On the left of our racing drone one piece has to carry the roof and the camera above the deck. Its inner face is 14 mm from the craft's centre plane. Take y rearward from the craft's centre and z up from the deck.

Deck: M2.5 screws at y = ±29, 2.25 mm outside the inner face, reaching 4 mm up. Roof: its underside is at z = 29.6 over the centre and rises 9 degrees toward the nose; three M2.5 screws, also 2.25 mm outside the inner face, enter square to it at -43.5, -21.5 and 22 along the slope, 3.5 mm deep. Camera: an M2 pivot screw at y = -33, z = 20, and a 2.4 mm peg 6.5 mm from the pivot, 50 degrees below the line of sight, reaching 1.7 mm in. It must stop the camera at level and at 45 degrees up.

Circuit boards and their fixings stick out through this plane between y = -19 and 19, up to z = 16.5. An upside-down landing puts 150 N on it. We build 1,000 craft a year.

The piece is a flat frame with threads in its edges, so I mill it from 7075-T6 plate. It is 4.5 mm thick, which leaves 1 mm beside each M2.5 tapping.

Two legs stand on the deck screws. Between them the frame is open, so the boards pass through. A bar 5.3 mm deep follows the roof's slope over this 41 mm opening. With 150 N at its middle it sees 150 x 41 / 4 / 20.5 = 75 MPa, which is low for this alloy.

The front leg leans forward as it rises, to reach the foremost roof screw. A pocket from outside thins it to a 2 mm web round the pivot, and a small window takes out more weight. The camera's screw clamps on this web through a 2.2 mm hole. The peg runs in a curved slot 2.8 mm wide, whose ends stop it at level and at 45 degrees. The roof holes are 5 mm deep, for 3.5 mm of screw.

The part in CadQuery (millimetres):

```python
"""Left bracket. x = 0 is the inner face; y runs rearward from the craft's centre, z up from the ground, with the deck at z = 16."""

import math
import cadquery as cq

foot_h = 10
arm_t = 4
plate_t = 2
bracket_in, bracket_t = 14, 4.5
bracket_bolt = (bracket_in + bracket_t / 2, 29)
z_arm = foot_h
z_motor = z_arm + arm_t
z_deck = z_motor + plate_t
slope, z_roof = 9, 45.6  # the top plate's underside passes this height at the centre
top_screws = (-43.5, -21.5, 22)
bracket_web, bracket_bar = 2, 5.3
foot_tap, top_tap = (6.5, 5.3), (5, 4.2)  # depths of hole and thread; the top ones end clear of the corners of the opening between the legs
pivot_y, pivot_z, pivot_d = -33, 36, 2.2
peg_r, peg_d, peg_angle, peg_play = 6.5, 2.4, 50, 0.2  # the camera's peg, below its line of sight
tilt_most = 45
bracket_pocket = [(-38.5, 49.3, 1.6), (-25, 47.2, 1.6), (-27.8, 21.5, 1.6), (-34, 21.5, 1.6), (-44.5, 40.5, 1.6)]
bracket_eye = [(-40.3, 42.8, 1.1), (-35, 39, 1.1), (-29, 44.8, 1.1), (-37.3, 46.5, 1.1)]


def sin(a):
    return math.sin(math.radians(a))


def cos(a):
    return math.cos(math.radians(a))


def outline(corners):
    """A sketch through corners (x, y, radius)."""
    points = [(x, y) for x, y, _ in corners]
    sketch = cq.Sketch().polygon(points + points[:1])
    for x, y, r in corners:
        sketch = sketch.reset().vertices(cq.selectors.NearestToPointSelector((x, y, 0))).fillet(r)
    return sketch.reset()


def under_roof(y, down=0.0, r=0.0):
    return y, z_roof - y * math.tan(math.radians(slope)) - down, r


def around_pivot(r, a):
    return pivot_y + r * cos(a), pivot_z + r * sin(a)


def bracket_taps():
    """Mouth, direction, depth and depth of thread of each M2.5 hole."""
    x = bracket_t / 2
    top = [((x, y * cos(slope), z_roof - y * sin(slope)), (0, -sin(slope), -cos(slope)), *top_tap) for y in top_screws]
    return top + [((x, side * bracket_bolt[1], z_deck), (0, 0, 1), *foot_tap) for side in (-1, 1)]


shape = [under_roof(-47.7, 0, 1), (-49.3, 44, 1.5), (-34.8, z_deck, 0.5), (-25.8, z_deck, 0.5), (-25.8, 27, 12), under_roof(-21, bracket_bar, 2.6),
         under_roof(19.8, bracket_bar, 2.6), (21.8, 23, 6), (24.5, z_deck, 0.5), (31.5, z_deck, 0.5), (31.5, 22.5, 2), (27, 27.5, 4), (26.3, 38.5, 2), under_roof(24.3, 0, 1)]

pocket = cq.Workplane("YZ", origin=(bracket_web, 0, 0)).placeSketch(outline(bracket_pocket)).extrude(bracket_t)
eye = cq.Workplane("YZ").placeSketch(outline(bracket_eye)).extrude(bracket_t)
pivot = cq.Workplane("YZ").center(pivot_y, pivot_z).circle(pivot_d / 2).extrude(bracket_t)

short = math.degrees(peg_play / peg_r)
start, end = 180 + peg_angle - tilt_most + short, 180 + peg_angle - short
middle = (start + end) / 2
slot_in, slot_out = peg_r - peg_d / 2 - peg_play, peg_r + peg_d / 2 + peg_play
peg_slot = (
    cq.Workplane("YZ")
    .moveTo(*around_pivot(slot_in, start))
    .threePointArc(around_pivot(slot_in, middle), around_pivot(slot_in, end))
    .tangentArcPoint(around_pivot(slot_out, end), relative=False)
    .threePointArc(around_pivot(slot_out, middle), around_pivot(slot_out, start))
    .tangentArcPoint(around_pivot(slot_in, start), relative=False)
    .close()
    .extrude(bracket_t)
)

bracket = (
    cq.Workplane("YZ")
    .placeSketch(outline(shape))
    .extrude(bracket_t)
    .cut(pocket)
    .cut(eye)
    .cut(pivot)
    .cut(peg_slot)
)
for mouth, way, depth, _ in bracket_taps():
    bracket = bracket.cut(cq.Solid.makeCylinder(2.5 / 2, depth, cq.Vector(*mouth), cq.Vector(*way)))

result = bracket
```
